At the rear of a mobile robot's cabinet, a removable panel closes the end opening and carries a sloping recess with a touch screen; 50 a year are needed. The opening is 456 mm wide and 369 high with 2 mm corners, in a 1.5 mm skin, and behind it two frame tubes lie flush with the skin's inner face, with six M4 threads at 215 mm either side of the opening's centre, at mid-height and 163 mm above and below. The recess, a folded steel box, opens through the panel over 254 mm of width, centred, from 2.5 mm below the centre to 157.5 mm above it, and the panel must look level with the skin round it.

A flat sheet is enough, because the tubes behind it set its level. At 1.5 mm, the skin's own thickness, it lies on the tubes and comes out flush. DC01 suits the recess, which is welded on from behind, and the powder coat that follows. A laser cuts the outline and all openings in one pass.

The panel is 454 × 367 mm, which leaves a 1 mm gap all round. The six holes are 5.5 mm for M4 screws: the frame is welded, so its threads scatter, and 0.75 mm of play each way lets the fitter even out the gap.

The window is 254 × 160 mm with 2 mm corners, the recess's own mouth. Above it only a 26 mm strip remains, which would be floppy alone over 430 mm between screws; the recess welded along its edge stiffens it.

CAD program (CadQuery, mm):

```python
"""Screen panel."""

import cadquery as cq

SKIN = 1.5
OPENING_Z = 490.5
OPENING_H = 369
PANEL_W, PANEL_GAP, PANEL_SCREW = 456, 1, (215, 163)
WELL_W = 254
WELL_BOTTOM = 488
WELL_TOP = 648
WIDE = {4: 5.5, 5: 6.6, 12: 15}  # clearance holes that meet a weldment


PANEL_BOLTS = [(side * PANEL_SCREW[0], k * PANEL_SCREW[1]) for side in (-1, 1) for k in (-1, 0, 1)]
WELL_Y0, WELL_Y1 = WELL_BOTTOM - OPENING_Z, WELL_TOP - OPENING_Z


def make_screen_panel():
    window = (
        cq.Workplane("XY")
        .center(0, (WELL_Y0 + WELL_Y1) / 2)
        .rect(WELL_W, WELL_Y1 - WELL_Y0)
        .extrude(-SKIN)
        .edges("|Z")
        .fillet(2)
    )
    return (
        cq.Workplane("XY")
        .rect(PANEL_W - 2 * PANEL_GAP, OPENING_H - 2 * PANEL_GAP)
        .extrude(-SKIN)
        .edges("|Z")
        .fillet(2)
        .cut(window)
        .pushPoints(PANEL_BOLTS)
        .circle(WIDE[4] / 2)
        .cutThruAll()
    )


result = make_screen_panel()
```
